In a spring-applied holding brake, this is the magnet body that pulls a flat steel plate, 68 mm across, back over 0.2 mm against three springs of 25 N. It slides into a 70 mm bore onto a flat wall, the datum, and may reach 11.5 mm forward, 0.2 mm short of the plate at rest; a bearing's outer ring, 24 mm across, stands 1 mm out of that wall and must centre the body without being clamped, and a 16 mm hub turns inside, whose square head, 21 mm across its corners, the body must pass over during fitting. It carries a potted ring coil of 49.6 x 33.4 x 8 whose two 2.4 mm leads leave at 90 degrees and are led out first through a 12 mm hole in the bore's side, centred 10 mm forward of the wall, so that they run back past the body during fitting, the springs (6 mm across, 9.2 long when fitted) at 70, 190 and 310, M3 screws into the wall at 110, 230 and 350, and M3 screws for the brake's spacers at 30, 150 and 270, all on a 59 mm circle. Angles run clockwise as one looks at the face toward the plate, with 90 at the top. Yearly need: 1,200.

The body is the magnet's iron path, so it is turned from mild steel, 68 mm across and 11.5 long. The coil pocket is 8.5 mm deep between diameters of 33 and 50, which leaves a 3 mm back and two ring-shaped poles facing the plate.

Spring pockets 9 mm deep give the 9.2 mm fitted length with the 0.2 mm gap. They are 6.5 mm across and sit in the outer pole with 1.25 mm of steel on either side.

The 22 mm bore clears the hub by 3 mm, and passes over its square head with 0.5 mm to spare at the corners. At the back it opens to 24.1 mm for 1.15 mm, so the bearing's ring centres the body with 0.15 mm to spare endwise.

A 6 mm slot leads the wires out of the coil pocket. A notch 6 wide and 4 deep runs the whole length of the body's outside, because the 1 mm between body and bore would crush 2.4 mm leads. The wall screws seat 5 mm below the pole face, so their heads stay 2 mm beneath it.

The part in OpenSCAD (millimetres):

```openscad
/*
Brake body.

z = 0 is the pole face, and z points rearward to the wall, on which the back lies at z = 11.5.
Names ending in _X are stations along the motor's axis, on which the wall stands at 140.
*/

$fn = 192;
eps = 0.01;

TOP = 90;
CLEAR_3 = 3.4;
HEAD_BORE_3 = 6;  // counterbore for a socket head
B6901 = [12, 24, 6, 15.8];
WALL_X = 140;
BRAKE_D = 68;
BRAKE_BORE = 22;
BRAKE_PCD = 59;
BODY_T = 11.5;
BODY_X = WALL_X - BODY_T;
COIL_D = 50;
COIL_BORE = 33;
COIL_DEEP = 8.5;
LEAD_SLOT = 6;
LEAD_NOTCH = 4;  // the leads lie in a notch through the body's back while the brake slides into its housing
POST_D = 3;
POST_ANGLES = [30, 150, 270];
MOUNT_ANGLES = [110, 230, 350];
MOUNT_SUNK = 5;
SPRING_ANGLES = [70, 190, 310];
SPRING_POCKET = 6.5;
SPRING_DEEP = 9;
MOTOR_BEARING_X = WALL_X - 1;  // its outer ring is bonded against a shoulder; it centres the brake, which backs it up without clamping it
BEARING_FLOAT = 0.15;
EDGE = 0.3;  // chamfer on the turned edges

// The half section of the turned piece, with its chamfers.
module half_section() {
    outer = BRAKE_D / 2;
    bore = BRAKE_BORE / 2;
    seat = (B6901[1] + 0.1) / 2;
    shoulder = MOTOR_BEARING_X - BEARING_FLOAT - BODY_X;
    polygon([
        [bore + EDGE, 0],
        [outer - EDGE, 0],
        [outer, EDGE],
        [outer, BODY_T - EDGE],
        [outer - EDGE, BODY_T],
        [seat + EDGE, BODY_T],
        [seat, BODY_T - EDGE],
        [seat, shoulder],
        [bore, shoulder],
        [bore, EDGE]
    ]);
}

// Places on a bolt circle.
module spots(pcd, angles) {
    for (a = angles)
        rotate(a) translate([pcd / 2, 0, 0]) children();
}

// A hole from the pole face.
module hole(d, deep) {
    translate([0, 0, -eps]) cylinder(d = d, h = deep + eps);
}

module coil_groove() {
    translate([0, 0, -eps]) linear_extrude(COIL_DEEP + eps) {
        difference() {
            circle(d = COIL_D);
            circle(d = COIL_BORE);
        }
        rotate(TOP) translate([(COIL_D + BRAKE_D) / 4, 0])
            square([14, LEAD_SLOT], center = true);
    }
}

module lead_notch() {
    translate([0, 0, -eps]) linear_extrude(BODY_T + 2 * eps)
        rotate(TOP) translate([BRAKE_D / 2, 0])
            hull()
                for (side = [-1, 1])
                    translate([side * (LEAD_NOTCH - LEAD_SLOT / 2), 0])
                        circle(d = LEAD_SLOT);
}

difference() {
    rotate_extrude() half_section();
    coil_groove();
    lead_notch();
    spots(BRAKE_PCD, MOUNT_ANGLES) {
        hole(CLEAR_3, BODY_T + eps);
        hole(HEAD_BORE_3, MOUNT_SUNK);
    }
    spots(BRAKE_PCD, SPRING_ANGLES) hole(SPRING_POCKET, SPRING_DEEP);
    spots(BRAKE_PCD, POST_ANGLES) hole(POST_D, BODY_T + eps);
}
```
